The base body of a desktop teaching arm joins feet, arm, battery and controller. Datum: turning axis at bench level; x across, y back, z up, in mm.

- Feet: tops at z 8; M2 at (±32, ±16) and (±16, ±8).
- Front foot's tie plate: 25 wide, z 8 to 12, from the front to y -12.5; M2 at (±8, -16).
- Arm bracket on z 68: M2 at (±8, ±8), tipping moment 1.38 N m, when the shoulder servo stalls. The bracket covers these screws from above.
- Battery holder on y 22: M2 at (x, z) = (±32, 23) and (-33.5, 61.5).
- Controller panel on y -22: 87 long, z 12 to 68; M2.5 at x ±38.2, z 19 and 61.
- Circuit board 8.5 in front of y -22: M2 at x -32 and 28, z 39.5 and 60.5.
- The battery's lead passes through from end to end; the servo leads enter at the left end and leave through the top. Between, a 2.5 mm cable tie holds their splice down on the floor at (-24, 0).
- Dry classroom, hand assembly, 500 a year.

The battery's lead has to pass from end to end, so I make the body a tube, 87 × 44 × 60 mm, open at both ends. Moulded in ABS, it takes two long cores that meet in the middle. Their draft thickens the walls from 3.0 mm at the ends to about 3.5 mm.

The arm's moment puts 1.38 / 0.016 = 86 N on a pair of top screws, 43 N each, which a 3 mm wall can take. Those screws go in from below, so the floor has a 23 × 25 mm opening for the driver.

Under the floor, a 4 mm skirt leaves room for the tie plate, and ribbed bosses take the feet's screws. Four 5.8 mm posts on the front hold the board 8.5 mm off the wall and also locate the controller panel. The holes for feet, tie plate, holder, panel and board are sized for brass inserts, because these screws will be undone in class.

The model, in CadQuery:

```python
"""Base box. It stands on the feet, at its height in the product."""

import math
import cadquery as cq

PITCH = 8
DRAFT = 0.6
SLOPE = math.tan(math.radians(DRAFT))
M2_HOLE = 2.2
M2_INSERT = 3
M25_INSERT = 3.5
INSERT_HEAD_H = 0.5
SEAT = 2  # plastic under a screw's head or a nut
SQUARE = [(PITCH, PITCH), (-PITCH, PITCH), (-PITCH, -PITCH), (PITCH, -PITCH)]
FRAME_HALF = 12.5
PLATE_T = 4
FOOT_H = 8
FOOT_FIXINGS = ((72, 16), (88, 8))
FOOT_REACH = 104
TIE_Y = -32
BOX_L, BOX_W, BOX_H, BOX_WALL, BOX_SKIRT, BOX_EDGE = 87, 44, 60, 3, PLATE_T, 1
BOSS_D, BOSS_RIB, POST_D, BOX_WINDOW_X = 6, 1.8, 5.8, 24
BOX_FLOOR, BOX_TOP = FOOT_H + BOX_SKIRT, FOOT_H + BOX_H
FOOT_BOLTS = [(sx * (FOOT_REACH - u), sy * y) for u, y in FOOT_FIXINGS for sx in (-1, 1) for sy in (-1, 1)]
TIE_BOLTS = [(x, TIE_Y + 2 * PITCH) for x in (-PITCH, PITCH)]
HOLDER_POST = (-33.5, 61.5)
HOLDER_LUGS = [(-32, 23), (32, 23)]
STRAP_W = 2.5
STRAP_T = 1
SHORT_STRAP = 10.8
SHEET = 2.5
CASE_H = 56
CASE_Z = BOX_FLOOR + CASE_H / 2
CASE_BOLTS = [(x, CASE_Z + z) for x in (-38.2, 38.2) for z in (-21, 21)]
BOARD_X = -2
BOARD_Z = 50
BOARD_GAP = 6
BOARD_HOLES = [(x, y) for x in (-30, 30) for y in (-10.5, 10.5)]
BOARD_BOLTS = [(BOARD_X + x, BOARD_Z + y) for x, y in BOARD_HOLES]


def box_wall(x):
    """The base box's walls thicken toward its middle by the draft of the two cores."""
    return BOX_WALL + (BOX_L / 2 - abs(x)) * SLOPE


def rounded_rect(width, height, radius):
    """Rectangle with rounded corners."""
    return cq.Sketch().rect(width, height).vertices().fillet(radius).reset()


def box_tunnel(side):
    """Half of the room in the base box, from one open end to the middle."""
    low, high = BOX_FLOOR + BOX_WALL, BOX_TOP - BOX_WALL
    return (
        cq.Workplane("YZ", origin=(side * BOX_L / 2, 0, (low + high) / 2))
        .placeSketch(rounded_rect(BOX_W - 2 * BOX_WALL, high - low, BOX_WALL / 2))
        .extrude(-side * BOX_L / 2, taper=DRAFT)
    )


top_holes = [(s * x, y) for s in (1, -1) for x in (16, 32) for y in (16, 12, 8, 0, -4, -8, -16)]
top_holes += [(s * 24, y) for s in (1, -1) for y in (16, 9, -9, -16)] + [(-40, -16), (40, -16), *SQUARE]
back_holes = [(k * PITCH, HOLDER_LUGS[0][1] + row * PITCH) for k in range(-5, 6) for row in range(5)]
back_holes = [p for p in back_holes if p not in HOLDER_LUGS]

box = (
    cq.Workplane("XY", origin=(0, 0, FOOT_H))
    .box(BOX_L, BOX_W, BOX_H, centered=(True, True, False))
    .edges("|X and >Z")
    .chamfer(BOX_EDGE)
    .cut(box_tunnel(1))
    .cut(box_tunnel(-1))
)

# skirt, ribbed bosses and the way in for the tie plate
skirt = (
    cq.Sketch()
    .rect(BOX_L - 2 * SEAT, BOX_W - 2 * SEAT)
    .push(FOOT_BOLTS)
    .circle(BOSS_D / 2, mode="s")
    .reset()
    .push([(x, y + math.copysign(PITCH, y)) for x, y in FOOT_BOLTS])
    .rect(BOSS_RIB, 2 * PITCH, mode="s")
    .reset()
    .push([(0, -BOX_W / 2)])
    .rect(2 * FRAME_HALF + 0.6, PITCH)
    .reset()
    .clean()
)
bottom = cq.Workplane("XY", origin=(0, 0, FOOT_H))
box = box.cut(bottom.placeSketch(skirt).extrude(BOX_SKIRT, taper=1))

# the feet's bosses stand back by their inserts' heads
box = box.cut(
    cq.Workplane("XY", origin=(0, 0, FOOT_H))
    .pushPoints(FOOT_BOLTS)
    .circle(BOSS_D / 2 + 0.2)
    .extrude(INSERT_HEAD_H, taper=1)
)

# bosses that locate the tie plate by its open corners
box = box.union(
    cq.Workplane("XY", origin=(0, 0, BOX_FLOOR))
    .pushPoints(TIE_BOLTS)
    .circle(BOSS_D / 2 - 0.3)
    .extrude(SEAT - PLATE_T, taper=1)
)

# saddle for a cable tie
box = box.union(
    cq.Workplane("XY", origin=(-BOX_WINDOW_X, 0, BOX_FLOOR))
    .rect(2 * STRAP_W, SHORT_STRAP - 1)
    .extrude(box_wall(BOX_WINDOW_X) - PLATE_T, taper=1)
)

for z, holes in ((FOOT_H, FOOT_BOLTS), (FOOT_H + SEAT, TIE_BOLTS)):  # for inserts
    box = box.cut(
        cq.Workplane("XY", origin=(0, 0, z))
        .pushPoints(holes)
        .circle(M2_INSERT / 2)
        .extrude(2 * BOX_SKIRT, taper=DRAFT)
    )

# the driver's way to the screws under the top, and slots for the cable tie
box = box.cut(
    cq.Workplane("XY", origin=(0, 1, BOX_FLOOR))
    .placeSketch(rounded_rect(23, 25, 3))
    .extrude(BOX_SKIRT, taper=1)
)
for s in (1, -1):
    box = box.cut(
        cq.Workplane("XY", origin=(-BOX_WINDOW_X, s * (SHORT_STRAP + STRAP_T) / 2, BOX_FLOOR))
        .placeSketch(rounded_rect(STRAP_W + 1, STRAP_T + 0.6, 0.4))
        .extrude(BOX_SKIRT, taper=1)
    )

box = box.cut(
    cq.Workplane("XY", origin=(0, 0, BOX_TOP))
    .pushPoints(top_holes)
    .circle(M2_HOLE / 2)
    .extrude(-BOX_SKIRT)
)
for x in (-BOX_WINDOW_X, BOX_WINDOW_X):  # cable windows
    box = box.cut(
        cq.Workplane("XY", origin=(x, 0, BOX_TOP))
        .placeSketch(rounded_rect(7, 11, 2))
        .extrude(-BOX_SKIRT, taper=1)
    )

back = cq.Workplane("XZ", origin=(0, BOX_W / 2, 0))
box = box.cut(back.pushPoints(back_holes).circle(M2_HOLE / 2).extrude(BOX_SKIRT, taper=DRAFT))
# for inserts
back = cq.Workplane("XZ", origin=(0, BOX_W / 2, 0))
box = box.cut(back.pushPoints([*HOLDER_LUGS, HOLDER_POST]).circle(M2_INSERT / 2).extrude(BOX_SKIRT, taper=DRAFT))

# four posts locate the case's back and carry the board
box = box.union(
    cq.Workplane("XZ", origin=(0, -BOX_W / 2, 0))
    .pushPoints(BOARD_BOLTS)
    .circle(POST_D / 2)
    .extrude(SHEET + BOARD_GAP, taper=1)
)
for high, holes, d in ((SHEET + BOARD_GAP, BOARD_BOLTS, M2_INSERT), (0, CASE_BOLTS, M25_INSERT)):  # for inserts
    box = box.cut(
        cq.Workplane("XZ", origin=(0, -BOX_W / 2 - high, 0))
        .pushPoints(holes)
        .circle(d / 2)
        .extrude(-high - BOX_SKIRT, taper=DRAFT)
    )

result = box
```
